- Inside a closed drum round a robot's forearm, a cable carrier rolls back and forth. This part anchors its fixed end.
- Datum: rear face of the drum's end ring; distances run forward along the drum.
- The ring is 50 long. It has a flat seat at radius 124, 26 wide between rounded corners, with M6 threads at 9 and 25 on its middle line.
- The carrier's clamp hangs inward from the same level, centred at 136, with M6 screws at 106 and 166.
- The drum's sheet lies outside, at radius 131, and begins at 33, ahead of the ring's two screws.
- Loads at the clamp: 150 N round the drum, either way, and 50 N of weight.
- Yearly need: 400.

Only 7 mm lie between the seat and the drum's sheet, so the bracket is a flat strip: 5 mm S235, laser-cut, 24 mm wide and 173 mm long.

The carrier's drag bends it edgewise, where a strip is strong: 150 × 111 / 470 mm³ = 35 MPa at the front screw hole. The weight bends it flatwise over the 86 mm that stand free of the ring: 50 × 86 / 100 mm³ = 43 MPa. Both are far below the steel's 235 MPa.

The two ring holes are clear for M6, and the two clamp holes are tapped in the plate. The clamp's screws therefore come from inside, and no nut has to fit under the sheet. The strip is tumbled, so that no sharp edge faces the carrier.

CAD program (FreeCAD, mm):

```python
"""Carrier bracket. x runs forward along the drum, with the ring's rear face at x = 150; z points outward, with the ring's seat at z = 0."""

import FreeCAD as App
import Part
from FreeCAD import Vector

CLEAR = {3: 3.4, 4: 4.5, 5: 5.5, 6: 6.6, 8: 9, 10: 11, 12: 13.5, 16: 17.5, 20: 22}

CASING_FRONT = 150
CLAMP_SCREWS = (-30, 30)
LOOP_RUNS = (286, 480)
ANCHOR_HALF = 12
ANCHOR_SCREWS = (159, 175)
t = 5

# holds the carrier's fixed end
x0, x1 = CASING_FRONT + 1, LOOP_RUNS[0] + 38
plate = Part.makeBox(x1 - x0, 2 * ANCHOR_HALF, t, Vector(x0, -ANCHOR_HALF, 0))
plate = plate.makeFillet(3, [e for e in plate.Edges if e.BoundBox.ZLength > t / 2])

holes = [Part.makeCylinder(CLEAR[6] / 2, t + 2, Vector(x, 0, -1)) for x in ANCHOR_SCREWS]
# Tapped holes
holes += [Part.makeCylinder(6 / 2, t + 2, Vector(LOOP_RUNS[0] + x, 0, -1)) for x in CLAMP_SCREWS]

result = plate.cut(holes)
Part.show(result)
```
